Carries a robot's sliding tray on top of its body shell. Datum: the body's vertical axis and the shell's top; (across, forward) in mm, across being positive to the robot's left.
- Four M6 bolts at (±116, 30) and (±116, 116). Support ends 159 forward.
- Two ball slides, 35 high and 350 long, backs at ±168, centred 20.5 up. M4 screws from inside at 27, 202 and 315 forward; the moving rails' screws are driven from outside at 52 and 290.
- An arm bracket on each outer side: M4 at 143 and 173 forward, 20.5 up.
- M3 screws for two catches, 35 pitch, round (-60, 9.4) and (-10, 204), and for a cable bracket, 19 pitch, round (50, 145).
- A cable gland's nut, 17 across flats, at (50, 98).
- The tray's underside is 40 up.
- Load: 75 N, 375 forward; 8 N m outward from each arm bracket.
- 12 a year.

The slides need straight, parallel backing well ahead of the last support. A channel gives both in one folded piece: 2.5 mm mild steel S235, 330 mm long, with flanges 38 mm high that stay 2 mm under the tray. Counting the flanges alone, the extended tray makes 75 × 216 / 1,203 mm³ = 13 MPa at the edge of the support. An arm bracket is the worse load: its 8 N m, taken over 50 mm of flange, makes 8,000 / 52 mm³ = 154 MPa, against the steel's yield of 235 MPa. The part weighs 2.3 kg. Aluminium 5052-H32 of this thickness would weigh 0.8 kg, but it may yield at 160 MPa, which leaves next to no margin.

The flanges have holes for pressed-in M4 nuts and studs, because the outside is hard to reach once the arm brackets are on. Four 9 mm holes let a driver through to the moving rails' screws. The slides' lower edge is 3 mm up. The floor leaves 0.5 mm under it, and the 2.5 mm inside bend clears their 2.4 mm corner, so they seat flat at the 20.5 asked for. A 3.04 mm sheet would have its floor level with that edge, and its 3.04 mm bend would foul the corner by 0.3 mm. The arm brackets' seats stand at ±170.5, 0.5 mm further in than on 3.04 mm sheet, so the brackets' designer is asked for 0.5 mm more reach. The channel is zinc-plated after folding, and the nuts and studs are pressed in after that. The M3 holes are tapped in the floor, a 30 mm hole clears the gland's nut, and there is a 260 × 70 mm window near the front. The model leaves the edges sharp, and hands reach in here: all edges, the window's too, must be deburred and broken by about 0.5 mm before the sheet is folded, except those of the holes for the pressed-in nuts and studs, which need their full edge to grip.

The model, in build123d:

```python
"""Slide base. A channel that backs the slides over all but their front 22 mm.

The body's vertical axis is x = y = 0, the shell's top is z = 602, and forward is -y.
"""

from build123d import *

SHEET = 2.28
STOUT = 2.5  # steel; a thicker floor and bend would foul the slides' lower corners
PANEL_WALL = 3
BASE_TOP = 605
RECESS = PANEL_WALL
WAIST = BASE_TOP - RECESS
OUTRIGGER_Y = -158
OUTRIGGER_PITCH = 30
TRAY_FLOOR = 645
CLEAR = {3: 3.4, 4: 4.5, 5: 5.5, 6: 6.6, 8: 9}  # clearance holes
CLINCH = {3: (4.2, 6.3, 1.5), 4: (5.4, 7.9, 2), 5: (6.4, 8.7, 2), 6: (8.7, 11, 4)}  # self-clinching nuts: hole, body, height
ACCESS = {4: 9, 5: 10, 6: 12}
SLIDE_BOLTS = [(x, y) for x in (-116, 116) for y in (-116, -30)]
SLIDE_X = 168
SLIDE_Z = 622.5
SLIDE_FRONT = -352
SLIDE_H = 35
SLIDE_T = 10
TRAY_TRAVEL = 175  # half of each slide stays engaged
SLIDE_SCREWS = (37, 150, 325)
RUNNER_SCREWS = (62, 300)
FLANGE_FRONT = -330
SLIDE_FLOOR = WAIST + STOUT
LEAD_X = 50
GLAND_Y = -98
CHAIN_ENDS_Y = (-145, -40)
CHAIN_SCREWS = 19
MAGNET_X = (-60, -10)
TAB_Y = -18
MAGNET_SCREWS = (35, 7.4)
STRIKE = (40, 12, 1.2)
DOWN = (Align.CENTER, Align.CENTER, Align.MAX)
SIDES = (-1, 1)  # right, left
FLIP = Rot(180, 0, 0)


def facing(at, way, across=None):
    """A place whose z axis points along way."""
    normal = Vector(way).normalized()
    across = Vector(across or ((0, 1, 0) if abs(normal.X) > 0.5 else (1, 0, 0)))
    return Location(Plane(at, across - normal * normal.dot(across), normal))


def outline(corners, inset=0):
    """A polygon of (u, v) or (u, v, radius) corners, drawn in by inset."""
    turn = sum(a[0] * b[1] - a[1] * b[0] for a, b in zip(corners, [*corners[1:], corners[0]]))
    with BuildSketch() as shape:
        Polygon(*[c[:2] for c in corners[:: 1 if turn > 0 else -1]], align=None)
        for u, v, radius in (c for c in corners if len(c) > 2):
            fillet(shape.vertices().sort_by_distance((u, v, 0))[0], radius)
        if inset:
            offset(amount=-inset)
    return shape.sketch


def bent(points, thickness, radius=None):
    """The section of a bent sheet: the points run along one face, and the metal lies to their left."""
    radius = radius or thickness
    ways = [(Vector(b) - Vector(a)).normalized() for a, b in zip(points, points[1:])]
    near, far = [], []
    for point, before, after in zip(points, [ways[0], *ways], [*ways, ways[-1]]):
        mitre = Vector(-before.Y - after.Y, before.X + after.X) * (thickness / (1 + before.dot(after)))
        turn = before.cross(after).Z
        radii = [(), ()] if abs(turn) < 1e-6 else [(radius + thickness,), (radius,)][:: 1 if turn > 0 else -1]
        near.append((*point, *radii[0]))
        far.append((point[0] + mitre.X, point[1] + mitre.Y, *radii[1]))
    return outline(near + far[::-1])


def holes(places, diameter, depth=20):
    """Holes in the part in hand; each runs depth deep from its place, against the place's z axis."""
    with Locations(*[(place if isinstance(place, Location) else Pos(*place)) * Pos(0, 0, 2) for place in places]):
        Cylinder(diameter / 2, depth + 2, align=DOWN, mode=Mode.SUBTRACT)


OUTER_RAIL_SEATS = [facing((s * SLIDE_X, SLIDE_FRONT + y, SLIDE_Z), (-s, 0, 0)) for s in SIDES for y in SLIDE_SCREWS]
INNER_RAIL_SEATS = [facing((s * (SLIDE_X - SLIDE_T), SLIDE_FRONT + y, SLIDE_Z), (s, 0, 0)) for s in SIDES for y in RUNNER_SCREWS]
MAGNETS = [Pos(MAGNET_X[0], TAB_Y + STRIKE[2], SLIDE_FLOOR), Pos(MAGNET_X[1], TAB_Y - SHEET - STRIKE[2] - TRAY_TRAVEL, SLIDE_FLOOR) * Rot(0, 0, 180)]
MAGNET_SEATS = [place * Pos(s * MAGNET_SCREWS[0] / 2, MAGNET_SCREWS[1]) for place in MAGNETS for s in SIDES]
OUTRIGGER_SEATS = [facing((s * SLIDE_X, OUTRIGGER_Y + e * OUTRIGGER_PITCH / 2, SLIDE_Z), (-s, 0, 0)) for s in SIDES for e in SIDES]
CHAIN_ENDS = [Pos(LEAD_X, CHAIN_ENDS_Y[0], SLIDE_FLOOR), Pos(LEAD_X, CHAIN_ENDS_Y[1], TRAY_FLOOR - PANEL_WALL - SHEET) * FLIP]
FIXED_END_SEATS, MOVING_END_SEATS = ([place * Pos(s * CHAIN_SCREWS / 2, 0) for s in SIDES] for place in CHAIN_ENDS)

top, half = SLIDE_Z + SLIDE_H / 2, SLIDE_X + STOUT
with BuildPart() as base:
    with BuildSketch(Plane.XZ):
        add(bent([(-half, top), (-half, WAIST), (half, WAIST), (half, top)], STOUT))
    extrude(amount=-FLANGE_FRONT)
    with BuildSketch(Plane.XY.offset(WAIST)):
        with Locations((0, FLANGE_FRONT + 55)):
            RectangleRounded(260, 70, 12)
    extrude(amount=STOUT, mode=Mode.SUBTRACT)
    holes([(x, y, SLIDE_FLOOR) for x, y in SLIDE_BOLTS], CLEAR[6], 4)
    holes(MAGNET_SEATS + FIXED_END_SEATS, 3, 4)
    holes([(LEAD_X, GLAND_Y, SLIDE_FLOOR)], 30, 4)  # round the gland's nut
    holes(OUTER_RAIL_SEATS, CLINCH[4][0], 4)
    holes(OUTRIGGER_SEATS, 4, 4)
    holes([seat * Pos(0, 0, SLIDE_T + STOUT) for seat in INNER_RAIL_SEATS], ACCESS[4], 4)

result = base.part
```
